A laser scanner looks out of a slot round the front of a robot, and this part closes the slot from below. Take x forward from the robot's middle and y from its centre line.

- It lies on the upper edges of two side walls, outer faces at y = ±180, and of a front wall at x = 270 whose corners have a 17 mm radius. All are 1.2 mm steel, and no step may show at the joints.
- On it stands the slot's back wall, of the same sheet: a flat face at x = 165 between y = ±40, then straight flanks to x = 25 at the side walls.
- The scanner's neck, 58 mm across, comes up at x = 208.
- Behind the back wall, frame posts 22 mm across corners pass at x = 88, y = ±62, and cables rise near the centre line.
- It carries no load beyond a hand that wipes it with disinfectant.
- 300 a year.

The slot needs a floor only in front of its back wall. A full rectangle would block the posts and cables, so I cut the sheet away there and leave a strip 8 mm wide under and behind the back wall, as a land for its weld.

One flat blank of 1.2 mm DC01 does it, laser cut without bends. The same thickness as the walls keeps the heat even on both sides of a weld. Its side and front edges run right out to the walls' outer faces, with the 17 mm corners cut in, so the joints can be ground flush before powder coating.

The scanner's hole is 60 mm, 1 mm clear of the neck all round. The scanner can then be set by its own mount and doesn't touch the floor.

The part in FreeCAD (millimetres):

```python
"""Slot floor."""

import math

import FreeCAD as App
import Part
from FreeCAD import Vector

LENGTH = 540
WIDTH = 360
HALF_L, HALF_W = LENGTH / 2, WIDTH / 2
SKIN = 1.2
SLOT_X = 25
WEDGE_X, WEDGE_LAND = 165, 8  # the slot's back is a right-angled wedge, which leaves the scanner 270 degrees
WEDGE_Y = HALF_W - (WEDGE_X - SLOT_X)
NOSE_R = 17
SCANNER_X, SCANNER_HOLE = 208, 60


def both_sides(half):
    """A half outline and its mirror image across the first axis."""
    return [*half, *[(u, -v) for u, v in reversed(half)]]


def slot_deck(front_x):
    """The outline of the slot's floor and roof: they run on behind the wedge."""
    land = WEDGE_LAND * math.sqrt(2)
    outline = both_sides([
        (front_x, HALF_W),
        (SLOT_X, HALF_W),
        (SLOT_X, HALF_W - land),
        (WEDGE_X - WEDGE_LAND, WEDGE_Y + WEDGE_LAND - land),
    ])
    points = [Vector(x, y, 0) for x, y in outline]
    return Part.Face(Part.makePolygon(points + points[:1]))


def make_slot_floor():
    floor = slot_deck(HALF_L).extrude(Vector(0, 0, SKIN))
    corners = [
        e for e in floor.Edges
        if abs(e.CenterOfMass.x - HALF_L) < 0.01 and abs(e.CenterOfMass.z - SKIN / 2) < 0.01
    ]
    floor = floor.makeFillet(NOSE_R, corners)
    hole = Part.makeCylinder(SCANNER_HOLE / 2, SKIN + 2, Vector(SCANNER_X, 0, -1))
    return floor.cut(hole)


result = make_slot_floor()
Part.show(result)
```
